On the front of a small milling machine, one panel carries the start button and the emergency stop. Measure from the panel's centre.

- It sits flush in a recess 84 x 66 mm, 2.66 mm deep, with corners of 2.5 mm radius.
- Behind the recess is an opening 76 x 50 mm. The ledge round it has M3 threads on 74 x 57 mm.
- Both devices have a 22 mm threaded barrel and a nut behind, 25 mm across flats.
- The start button's rim is 25 mm across. The emergency stop has a 36 mm collar and a 40 mm head.
- The emergency stop goes on the right, and a hand must hit it without catching the start button.
- Allow 100 N for a hard slap.
- Oil mist and chips reach the front.
- 200 panels a year.

The recess settles the thickness: 2.66 mm sheet lies flush. The outline is 83.6 x 65.6 mm, which leaves 0.2 mm all round, and its corners repeat the 2.5 mm radius.

The nuts decide how far apart the devices can stand. A nut is 28.9 mm across its corners and must pass inside the 76 mm opening. With the emergency stop at x = 23 its nut ends at 37.4 mm, just inside the edge at 38 mm. The start button stands as far out on the other side, at x = -23, where its nut ends at -37.4 mm. That leaves 13.5 mm between its rim and the red head. At x = -13 the gap would be only 3.5 mm, and fingers that reach past the head could come down on the start button. Both holes are 22.3 mm.

A slap of 100 N in the middle of the 57 mm between screw rows gives 1,425 N mm. The 39 mm of sheet left beside the holes has a section modulus of 46 mm³, so the stress is about 31 MPa. Aluminium 5052 takes that easily and resists oil without paint.

The sheet is laser cut, then countersunk in a jig so that the M3 heads lie flush.

The model, in CadQuery:

```python
"""Button insert."""

import cadquery as cq

CLEARANCE = {3: 3.4, 4: 4.5, 5: 5.5, 6: 6.6, 8: 9.0}
SUNK_HEAD = 2.24  # ISO 10642 head, in diameters
PANEL = 2.66
INSERT_W = 84
INSERT_H = 66
INSERT_PITCH = (74, 57)
INSERT_PLAY = 0.2
INSERT_R = 2.5  # the corners of the recess keep the cutter's radius
START_X = -23  # as far from the emergency stop as the opening lets its nut stand
EMERGENCY_X = 23
BUTTON_D = 22
SCREW = 3

panel = (
    cq.Workplane("XY")
    .rect(INSERT_W - 2 * INSERT_PLAY, INSERT_H - 2 * INSERT_PLAY)
    .extrude(PANEL)
    .edges("|Z")
    .fillet(INSERT_R)
    .faces(">Z")
    .workplane()
    .pushPoints([(START_X, 0), (EMERGENCY_X, 0)])
    .hole(BUTTON_D + 0.3)
    .faces(">Z")
    .workplane(origin=(0, 0, PANEL))
    .rarray(*INSERT_PITCH, 2, 2)
    .cskHole(CLEARANCE[SCREW], SUNK_HEAD * SCREW, 90)
)

result = panel
```
